- Drives the elbow of a small robot arm from a servo motor, through a toothed belt.
- Motor shaft: 14 mm in diameter, 24 mm long from the motor's face, with a 5 x 5 x 14 mm key centred 15 mm from that face. A plate 4.8 mm thick covers the face round the shaft.
- Belt: HTD, 5 mm pitch, 9 mm wide, running 7.5 to 16.5 mm from the motor's face.
- The driven pulley has 30 teeth and must turn at two thirds of the motor's speed. Its one flange guides the belt on the side toward the motor's face.
- 1.9 N m peak at up to 4,860 rpm, in both directions.
- Closed, dry housing; 300 a year.

Two thirds of the speed on 30 teeth means 20 teeth here. At their 15.9 mm pitch radius, 1.9 N m pulls the belt with 119 N, which aluminium teeth carry. The blank is turned from 6061 and the tooth gaps are cut afterwards. Plain slots would leave the teeth with sharp edges, which would dig into the roots of the belt's teeth and wear them. So both edges of each tooth's tip are rounded to 0.4 mm over the whole face, and 0.6 mm of the tip stays flat between them.

The toothed face is 10 mm wide for the 9 mm belt. As the driven pulley holds the belt on the motor side, one flange is enough, on the outer side: 35 mm across and 1.6 mm thick. The teeth then start 7 mm from the motor's face, clear of the plate.

A 23 mm hub beyond the flange takes an M3 set screw, which stops the pulley from sliding off. The key carries the torque: 1.9 / 0.007 = 271 N on 2 x 9 mm, or 15 MPa. A set screw alone could work loose as the load reverses. Under the tooth gaps 3.8 mm of metal remains over the keyway.

The model, in build123d:

```python
"""A3 motor pulley. z = 0 lies 17 mm from the motor's face, and Z points toward the motor."""

import math
from typing import NamedTuple
from build123d import *

LEAD_IN = 0.5
EDGE_BREAK = 0.4
HUB_EDGE = 0.1
SLIP_PLAY = 0.03
PITCH, FINE_PITCH = {3: 0.5, 4: 0.7, 5: 0.8, 6: 1, 8: 1.25, 10: 1.5}, {8: 0.75, 12: 1}


class Stage(NamedTuple):
    """An HTD belt stage."""

    pitch: float
    motor_teeth: int
    gear_teeth: int
    centres: float
    width: float
    face: float
    pitch_line: float
    groove_r: float
    groove_depth: float
    back: float

    def tip_r(self, teeth):
        return teeth * self.pitch / math.tau - self.pitch_line


class Pulley(NamedTuple):
    stage: Stage
    teeth: int
    shaft_d: float
    hub: bool
    key: float
    screw_angle: float | None


class Servo(NamedTuple):
    """A servo motor with a square flange."""

    frame: float
    corner: float
    length: float
    pilot_d: float
    pcd: float
    m: int
    shaft_d: float
    shaft_len: float
    bore: float
    socket: tuple  # or the outlet of its flying leads: along the motor, across it, height
    socket_z: float
    socket_angle: float


HUB_LEN = 6
HUB_WALL = 4.5
KEYS = {3: (10, 1.8, 1.4), 5: (14, 3, 2.3)}
A3_STAGE = Stage(pitch=5, motor_teeth=20, gear_teeth=30, centres=137.3, width=9, face=10, pitch_line=0.57, groove_r=1.65, groove_depth=2.2, back=1.7)  # 400-5M-9
PULLEY_FLANGE_T = 1.6
PULLEY_FLANGE_RISE = 2
TOOTH_ROUND = 0.4  # on both edges of a tooth's tip, to spare the roots of the belt's teeth
A3_SERVO = Servo(frame=80, corner=9, length=55, pilot_d=50, pcd=90, m=5, shaft_d=14, shaft_len=24, bore=0, socket=(16, 30, 10), socket_z=-22, socket_angle=180)
NOTCH_LEN = 18
Z = Vector(0, 0, 1)


def up(z):
    return Pos(0, 0, z)


def radial(place, radius, angle=0):
    """A place on a cylinder about the given place's Z, pointing outward."""
    return place * Rot(0, 0, angle) * Pos(radius, 0, 0) * Rot(0, 90, 0)


HERE = Location()


def block(x0, x1, y0, y1, z0, z1):
    return Solid.make_box(x1 - x0, y1 - y0, z1 - z0, Plane((x0, y0, z0)))


class Holes(NamedTuple):
    """Like holes. Each place lies in the mouth, with Z out of the metal.

    kind: drill (through), tap, ream, flat (counterbore or spot face), pocket (milled round), seat (a fitted bore with a lead-in),
    notch (a slot that runs out along the place's X)."""

    name: str
    places: list
    kind: str
    d: float
    depth: float
    above: float = 0  # metal that may stand over the mouth
    sink: float = 0
    fine: bool = False

    @property
    def pitch(self):
        return (FINE_PITCH if self.fine else PITCH)[self.d]

    @property
    def drill(self):
        """Diameter of the twist drill, and how deep its full diameter goes."""
        if self.kind == "tap":
            return round(self.d - self.pitch + 0.01, 1), self.depth + 2 * self.pitch
        return (round(self.d) - (0.5 if self.d > 13 else 0.2), self.depth + 1) if self.kind == "ream" else (self.d, self.depth + 0.5)


def threads(name, places, m, depth, through=False, fine=False):
    holes = Holes(name, places, "tap", m, depth, fine=fine)
    return holes._replace(depth=depth + 2.5 * holes.pitch * through)


def hole_form(holes):
    r, top = holes.d / 2, holes.above + 0.5
    if holes.kind == "notch":
        with BuildSketch(Plane((NOTCH_LEN / 2, 0, top)), mode=Mode.PRIVATE) as slot:
            SlotCenterToCenter(NOTCH_LEN, holes.d)
        return Solid.extrude(slot.sketch.face(), -Z * (top + holes.depth))
    mouth = holes.sink / 2 - r if holes.sink else LEAD_IN * (holes.kind == "seat")
    points = [(0, top), (r + mouth, top), *([(r + mouth, 0), (r, -mouth)] if mouth else [])]
    if holes.kind in ("flat", "pocket", "seat"):
        points += [(r, -holes.depth), (0, -holes.depth)]
    else:
        d, deep = holes.drill
        points += [(r, -holes.depth), (d / 2, -holes.depth)] * (holes.kind != "drill") + [(d / 2, -deep), (0, -deep - 0.3 * d)]
    return Solid.revolve(Face(Wire.make_polygon([(x, 0, z) for x, z in points])), 360, Axis.Z)


def cut(*features):
    """Takes the holes out of the piece that is being built."""
    for holes in features:
        form = hole_form(holes)
        add([place * form for place in holes.places], mode=Mode.SUBTRACT)


def stepped(start, outside, inside, edge=EDGE_BREAK):
    """The half section (r, z) of a turned piece from steps (diameter, z where it ends), with its outer corners chamfered."""
    def run(steps):
        return [(d / 2, z) for (d, end), begin in zip(steps, [start, *(z for _, z in steps)]) for z in (begin, end)]

    corners, points = [Vector(p) for p in run(outside) + run(inside)[::-1]], []
    for before, corner, after in zip(corners[-1:] + corners, corners, corners[1:] + corners):
        a, b = corner - before, after - corner
        broken = edge and corner.X > 0 and a.cross(b).Z > 0 and min(a.length, b.length) > 2.2 * edge
        points += [corner - a.normalized() * edge, corner + b.normalized() * edge] if broken else [corner]
    return [(p.X, p.Y) for p in points]


def spin(points, mode=Mode.ADD, place=HERE):
    """Revolves a half section (r, z) into the piece that is being built."""
    with BuildSketch(Plane.XZ, mode=Mode.PRIVATE) as half:
        Polygon(*points, align=None)
    revolve(place * half.sketch, Axis.Z.located(place), mode=mode)


def pulley_section(pulley):
    """The teeth run from z = 0 up; flange and hub lie below."""
    tip, face = 2 * pulley.stage.tip_r(pulley.teeth), pulley.stage.face
    steps = [(pulley.shaft_d + 2 * HUB_WALL, -PULLEY_FLANGE_T)] * pulley.hub + [(round(tip) + 2 * PULLEY_FLANGE_RISE, 0), (tip, face)]
    return stepped(-PULLEY_FLANGE_T - HUB_LEN * pulley.hub, steps, [(pulley.shaft_d + SLIP_PLAY, face)], HUB_EDGE if pulley.screw_angle is None else 0.3)


def pulley_screw(pulley, radius):
    return radial(up(-PULLEY_FLANGE_T - HUB_LEN / 2 if pulley.hub else (pulley.stage.face - PULLEY_FLANGE_T) / 2), radius, pulley.screw_angle)


def pulley_thread(pulley):
    radius = pulley.shaft_d / 2 + HUB_WALL if pulley.hub else pulley.stage.tip_r(pulley.teeth)
    return threads("set screw", [pulley_screw(pulley, radius)], 3, radius - pulley.shaft_d / 2, True)


A3_MOTOR_PULLEY = Pulley(A3_STAGE, A3_STAGE.motor_teeth, A3_SERVO.shaft_d, hub=True, key=5, screw_angle=90)


def keyway(bore, width, z0, z1):
    """Takes a hub's keyway out of the piece that is being built."""
    add(block(0, bore / 2 + KEYS[width][2], -width / 2, width / 2, *sorted((z0, z1))), mode=Mode.SUBTRACT)


pulley = A3_MOTOR_PULLEY

stage = pulley.stage
tip = stage.tip_r(pulley.teeth)
with BuildPart() as part:
    spin(pulley_section(pulley))
    with BuildSketch(mode=Mode.PRIVATE) as teeth:
        Circle(tip)
        with PolarLocations(tip - stage.groove_depth + 3, pulley.teeth):
            SlotOverall(6, 2 * stage.groove_r, mode=Mode.SUBTRACT)
        fillet([v for v in teeth.vertices() if math.hypot(v.X, v.Y) > tip - 0.1], TOOTH_ROUND)
    with BuildSketch():  # all that lies round the teeth
        Circle(tip + 1)
        add(teeth.sketch, mode=Mode.SUBTRACT)
    extrude(amount=stage.face, mode=Mode.SUBTRACT)
    if pulley.key:
        keyway(pulley.shaft_d, pulley.key, -PULLEY_FLANGE_T - HUB_LEN, stage.face)
    if pulley.screw_angle is not None:
        cut(pulley_thread(pulley))

result = part.part
```
